This part closes one end of a robot's frame and holds the lip of its sheet cover.

1. It joins the ends of two side rails of 6061-T6 tube, each 40 mm square with 4 mm walls, with centres 684 mm apart. Their outer faces are 724 mm apart, and nothing may stand beyond those.
2. Its top is level with the rails' tops.
3. The cover's lip hangs 30.8 mm beyond the rail ends. Three M4 screws come through it from outside, at the middle and 270 mm to each side, 15 mm below the rails' tops.
4. The cover comes off for service, so the screws must hold repeatedly, with no access from behind.
5. Load: it keeps the rails square and steadies a cover of about 5 kg; the payload rests elsewhere.
6. Outdoor use; 20 needed a year.

With the payload carried elsewhere, stiffness and a good seat for three threads matter more than strength. A 30 x 30 x 2 tube in 6061-T6, sawn 724 mm long, laps across both rail ends and ends flush with their outer faces. It is welded there.

A 2 mm wall is too thin to tap for M4, so the screws go into blind rivet nuts, set from outside. Each needs a 6 mm hole in the outer wall only, and the hollow behind leaves ample depth for its body. The tube fills 30 mm of the 30.8 mm up to the lip; the remaining 0.8 mm takes the nuts' flanges.

Because the holes lie on the tube's centreline, they come 15 mm below the top as asked. They are drilled after welding, so that shrinkage doesn't shift them against the cover.

CAD program (build123d, mm):

```python
"""End member. Origin: the middle of the tube, 15 mm below the rails' tops; x runs along the tube, z is up, and -y faces the cover's lip."""

from build123d import *

LIP_SCREW_X = (-270, 0, 270)
RAIL = 40
RAIL_X = 342
TUBE_R = 2
RAIL_OUT = RAIL_X + RAIL / 2
END, END_WALL = 30, 2                            # end members behind the lips
RIVET_NUT_D = 6


def tube_section(width, height, wall):
    with BuildSketch() as section:
        RectangleRounded(width, height, TUBE_R)
        Rectangle(width - 2 * wall, height - 2 * wall, mode=Mode.SUBTRACT)
    return section.sketch


with BuildPart() as member:
    extrude(Plane.YZ * tube_section(END, END, END_WALL), RAIL_OUT, both=True)
    with BuildSketch(Plane.XZ):
        with Locations(*[(x, 0) for x in LIP_SCREW_X]):
            Circle(RIVET_NUT_D / 2)
    extrude(amount=END, mode=Mode.SUBTRACT)

result = member.part
```
